Behind the return slot of a key cabinet, something must hold a pushed-in key holder so that a gripper can take its tail. Take the middle of the slot on the panel's inner face as datum: the slot is 38.1 x 12.7 mm through a 6 mm panel, a shelf lies 69 mm below, and the holder is 146 x 37.4 x 11.5 mm, weighs up to 100 g and is pushed in, either way up, until flush with the outside. One face has a key pocket 26 mm wide and 5.3 mm deep, from 3 to 59 mm from the holder's outer end, in which the key's round 24 mm bow lies, its middle 16 mm from that end. The gripper takes the last 7 mm of the tail, its centre cannot come lower than 9 mm above the datum, and it needs everything beyond 120 mm free; a flat optical sensor, 8 x 23 x 7.4 mm with 5 mm range, must see the holder from below, and 5 pieces are made a year.

The tail has to end higher than the slot, so the floor rises. At 5° from the slot's outer lower edge, the holder's middle is about 12 mm above the datum where the fingers close, against the 9 mm they need.

The channel is 39 mm wide inside, 1.6 mm more than the holder, with 3 mm walls, 8 mm high and open above. It ends 96 mm behind the panel. The holder's middle lies at about 67 mm, and its tail, hollowed out for the fingers, brings the centre of gravity nearer the panel, so it rests without tipping and its tail stands free.

A pedestal 23 mm wide and 46 mm deep carries the channel down to the shelf, where two screws enter from below. The sensor lies on the pedestal's flank and looks up through a window, 1 mm under the running surface. The pedestal's width puts the sensor's middle 15.2 mm off the centre line, under the holder's solid rim, which begins at 13 mm; the holder's play of 0.8 mm to either side leaves 1.4 mm of that. On a pedestal 16 mm wide the sensor's middle would be at 11.7 mm, and when a holder comes with its pocket down, it would look past the key's bow at the pocket's floor, 6.3 mm away against a range of 5 mm; the sensor is 21 mm from the holder's outer end, where the bow reaches only 10.9 mm off the centre line.

It is printed in PETG, standing on the face that meets the panel. Five a year would not pay for any tool.

The part in FreeCAD (millimetres):

```python
"""Return trough. Its origin is the middle of the return slot, on the panel's inner face."""

import FreeCAD as App
import Part
from FreeCAD import Vector
from math import radians, tan

INCH = 25.4
DOWN = Vector(0, 0, -1)
FAR = Vector(0, 1, 0)
PILOT = {2.2: 1.8, 2.9: 2.3, 3: 2.55, 3.5: 2.5}  # thread-forming screws
PANEL = 6
RETURN_AT, RETURN_SLOT = (-291, 1437), (1.5 * INCH, 0.5 * INCH)
DECK_Z = 1368
TROUGH, TROUGH_WALL, TROUGH_ANGLE = (96, 39, 8), 3, 5
PEDESTAL, PEDESTAL_SCREWS, TROUGH_SENSOR = (46, 23), (24, 38), 15  # its width puts the sensor under the holder's solid rim
SENSOR, SENSOR_TAIL = (8, 23, 7.4), 2.8  # the optical sensor; its screw hole is 2.8 from its lower end


def bore(d, depth, origin, normal):
    """A hole's cylinder, into the face with this outward normal."""
    return Part.makeCylinder(d / 2, depth, origin, normal * -1)


def drawn(points, width):
    """A solid of one outline in x and z, centred on y = 0."""
    outline = [Vector(x, -width / 2, z) for x, z in points]
    return Part.Face(Part.makePolygon(outline + outline[:1])).extrude(Vector(0, width, 0))


def trough_floor(x):
    """Its height over the return slot's middle; it starts from the slot's outer lower edge."""
    return (x + PANEL) * tan(radians(TROUGH_ANGLE)) - RETURN_SLOT[1] / 2


TROUGH_SENSOR_AT = Vector(TROUGH_SENSOR, PEDESTAL[1] / 2, trough_floor(TROUGH_SENSOR) - 1 - SENSOR[1] + SENSOR_TAIL)

length, width, height = TROUGH
start, end, foot = trough_floor(0), trough_floor(length), DECK_Z - RETURN_AT[1]
trough = drawn([(0, start - TROUGH_WALL), (length, end - TROUGH_WALL), (length, end + height), (0, start + height)],
               width + 2 * TROUGH_WALL)
pedestal = drawn([(0, foot), (PEDESTAL[0], foot), (PEDESTAL[0], foot / 2), (length, end - TROUGH_WALL), (0, start - TROUGH_WALL)],
                 PEDESTAL[1])
trough = trough.fuse(pedestal).removeSplitter()
trough = trough.cut(drawn([(0, start), (length, end), (length, end + height), (0, start + height)], width))
# The sensor looks up through the floor
window = (SENSOR[0] + 1, SENSOR[2] + 0.6)
trough = trough.cut(Part.makeBox(window[0], window[1], height,
                                 Vector(TROUGH_SENSOR_AT.x - window[0] / 2, TROUGH_SENSOR_AT.y, start - TROUGH_WALL)))
for origin, normal in [(TROUGH_SENSOR_AT, FAR)] + [(Vector(x, 0, foot), DOWN) for x in PEDESTAL_SCREWS]:
    trough = trough.cut(bore(PILOT[2.9], 12, origin, normal))

result = trough.removeSplitter()
Part.show(result)
```
